A door latch needs a bearing that mounts through the door's front and looks tidy outside. With the door's face as datum, the skin and a brace behind it are 2.73 mm thick together. The skin's hole is 16.4 mm round with flats 14.4 mm apart, the brace's is 17.5 mm. A 9.92 mm steel shaft runs through; its 12.7 mm collar sits 16 mm behind the face. The handle's hub begins 9.6 mm in front, with a wave washer 20 mm across before it, squeezed to 0.6 mm. A 3 mm cross pin, 16 mm long, lies 13 mm behind the face, and the part must stop it after exactly 90 degrees. The door's glass springs pull on the shaft with about 62 N, 20 mm off its axis, and the door's seal adds to that. Output is 600 a year.

Bearing, cover plate and end stops can be one piece, which saves fasteners on a visible face. It is turned from 6061 bar, which cuts fast, so 600 a year need no casting die.

Outside is a plate 43 mm high, 9 mm proud and milled to 21 mm wide, just enough for the wave washer. Behind it a body of M16 x 1 passes through the door and takes a thin nut. Flats 14 mm apart fit the skin's hole, so the handle can't turn the housing.

The bore is reamed to 10 mm through both, 25 mm long, which keeps the shaft from rocking. Two notches, 5 mm deep in the rear end, leave the cross pin exactly a quarter turn; the stops are thus cut in the same piece that guides the shaft. Black hard anodising resists wear.

CAD program (build123d, mm):

```python
"""Latch housing. Escutcheon and M16 x 1 body in one; the door's face is z = 0. Two notches in its end limit the stop pin."""

from build123d import *

STANDING = (Align.CENTER, Align.CENTER, Align.MIN)
HANGING = (Align.CENTER, Align.CENTER, Align.MAX)
EDGE = 0.5
LATCH_BORE = 10
LATCH_BODY = 16
LATCH_FLATS = 14
LATCH_DEPTH = 16
ESCUTCHEON = (21, 43, 9)  # wide, high, proud
LATCH_PIN = 3
STOP_NOTCH = 5

wide, high, proud = ESCUTCHEON
with BuildPart() as part:
    Cylinder(high / 2, proud, align=HANGING)
    chamfer(part.edges().group_by(Axis.Z)[0], 1.5)
    Cylinder(LATCH_BODY / 2, LATCH_DEPTH, align=STANDING)
    chamfer(part.edges().group_by(Axis.Z)[-1], 0.7)
    with Locations((0, 0, LATCH_DEPTH)):
        CounterSinkHole(LATCH_BORE / 2, LATCH_BORE / 2 + EDGE, counter_sink_angle=90)  # H7
    for across, length, align in ((wide, proud, HANGING), (LATCH_FLATS, LATCH_DEPTH, STANDING)):
        with GridLocations(across + high, 0, 2, 1):
            Box(high, high, length, align=align, mode=Mode.SUBTRACT)
    with BuildSketch(Plane.XY.offset(LATCH_DEPTH)), PolarLocations(0, 2, 90), Locations((-LATCH_PIN / 2, -LATCH_PIN / 2)):
        Rectangle(LATCH_BODY, LATCH_BODY, align=Align.MIN)
    extrude(amount=-STOP_NOTCH, mode=Mode.SUBTRACT)

result = part.part
```
